This part holds the blade motor of a robotic mower and hangs from the links that raise and lower it. Heights are from the motor's mounting face. The motor is 60 mm across and 60 mm high, with a 25 mm pilot reaching 2 mm down and four M4 threads on a 44 mm circle. Its screws pass through 6 mm steel sleeves, which also hold a blade guard whose top lies at -4.4 mm. Between guard and part goes a bellows' lip, 1.3 mm thick outward from 27.5 mm radius, with a bead 1.4 mm high at 32 mm radius. The links take 6 mm pins across the axis at 72.6 and 102.6 mm, and their inner faces are 79.2 mm apart. A blow puts 730 N on the lower pin and 560 N the other way on the upper. The motor's 5 mm lead goes aft at 80 mm. Hose water reaches the underside. We build 30,000 a year.

The pins lie above the motor, so a deep cup that surrounds it joins them to the mounting face by the shortest closed shape. It is moulded in glass-filled PP, with 3 mm walls and 0.6° of draft, and leaves the motor 2 mm all round.

Bosses thicken the wall to about 6.5 mm at each pin: 365 / (6 × 6.5) = 9 MPa, which the plastic can bear. They end 0.3 mm short of the links. Two slides in the mould form these eyes, so nothing is drilled.

The floor has 6.2 mm holes for the sleeves, so the screws clamp steel and can't work loose as the plastic creeps. A groove 1.15 mm deep under the motor's face takes an O-ring of 1.5 mm cord. Underneath, a raised ring seats the guard and leaves 1.4 mm for the bellows' lip, and a 0.8 mm groove squeezes its bead by 0.5 mm. A notch in the top edge lets the lead out.

The model, in CadQuery:

```python
"""Motor cup. Here z is the height over the ground: the motor's mounting face, from which the brief counts, lies at z = 65.4. Aft is +x."""

from math import radians, tan
import cadquery as cq

WALL = 3
RIB_DRAFT = 0.6
SIDES = (-1, 1)
GUARD_Z = 58
CUP_Z = 62.4
CUP_TOP = 176
CUP_R = 35
BLADE_MOTOR_Z = 65.4
BLADE_MOTOR_PCD = 44
SLEEVE, MOTOR_RING_R = (4.3, 6, 7), 27.9  # steel sleeves carry the motor's screws through guard and cup; the groove of an O-ring 54 x 1.5
BEAD_R = (32, 53)
LINK_Z = (138, 168)
LINK_Y = 39.6
PIN_R = 3


def ring(radius, z, wide, high):
    """A ring of rectangular section, centred on (radius, z)."""
    return (
        cq.Workplane("XY", origin=(0, 0, z - high / 2))
        .circle(radius + wide / 2)
        .circle(radius - wide / 2)
        .extrude(high)
    )


def cup_notch():
    """The motor's lead leaves by it."""
    z0, z1 = 132, CUP_TOP + 2
    grow = 2 * (z1 - z0) * tan(radians(2))
    return (
        cq.Workplane("XY", origin=(CUP_R, 0, z0))
        .rect(16, 14)
        .workplane(offset=z1 - z0)
        .rect(16 + grow, 14 + grow)
        .loft(ruled=True)
    )


lean = tan(radians(RIB_DRAFT))
seat_z = GUARD_Z + WALL
floor_z = CUP_Z + WALL

# The section (radius, z) of the cup
cup = (
    cq.Workplane("XZ")
    .polyline([
        (12.6, CUP_Z),  # the motor's 25 pilot
        (17, CUP_Z),
        (17 + (CUP_Z - seat_z) * lean, seat_z),
        (27, seat_z),  # the guard's seat; the bellows' lip lies round it
        (27 + (CUP_Z - seat_z) * lean, CUP_Z),
        (CUP_R, CUP_Z),
        (CUP_R + (CUP_TOP - CUP_Z) * lean, CUP_TOP),
        (CUP_R - WALL + (CUP_TOP - floor_z) * lean, CUP_TOP),
        (CUP_R - WALL, floor_z),
        (12.6, floor_z),
    ])
    .close()
    .revolve(360, (0, 0, 0), (0, 1, 0))
)

# Bosses and holes for the link pins
boss_tip = LINK_Y - 0.3
boss_long = boss_tip - (CUP_R - 1)
for side in SIDES:
    for z in LINK_Z:
        boss = cq.Solid.makeCone(
            6.2,
            6.2 + boss_long * tan(radians(3)),
            boss_long,
            cq.Vector(0, side * boss_tip, z),
            cq.Vector(0, -side, 0),
        )
        cup = cup.union(cq.Workplane(obj=boss))

cup = cup.cut(
    cq.Workplane("XZ")
    .pushPoints([(0, z) for z in LINK_Z])
    .circle(PIN_R + 0.1)
    .extrude(LINK_Y + 2, both=True)
)
cup = cup.cut(cup_notch())

cup = cup.cut(
    cq.Workplane("XY", origin=(0, 0, BLADE_MOTOR_Z))
    .polarArray(BLADE_MOTOR_PCD / 2, 45, 360, 4)
    .circle(SLEEVE[1] / 2 + 0.1)
    .extrude(-8)
)
cup = cup.cut(ring(MOTOR_RING_R, BLADE_MOTOR_Z, 2.2, 2.3))  # for the O-ring under the motor's face
cup = cup.cut(ring(BEAD_R[0], CUP_Z, 3, 1.6))  # for the bead of the bellows' lip

result = cup
```
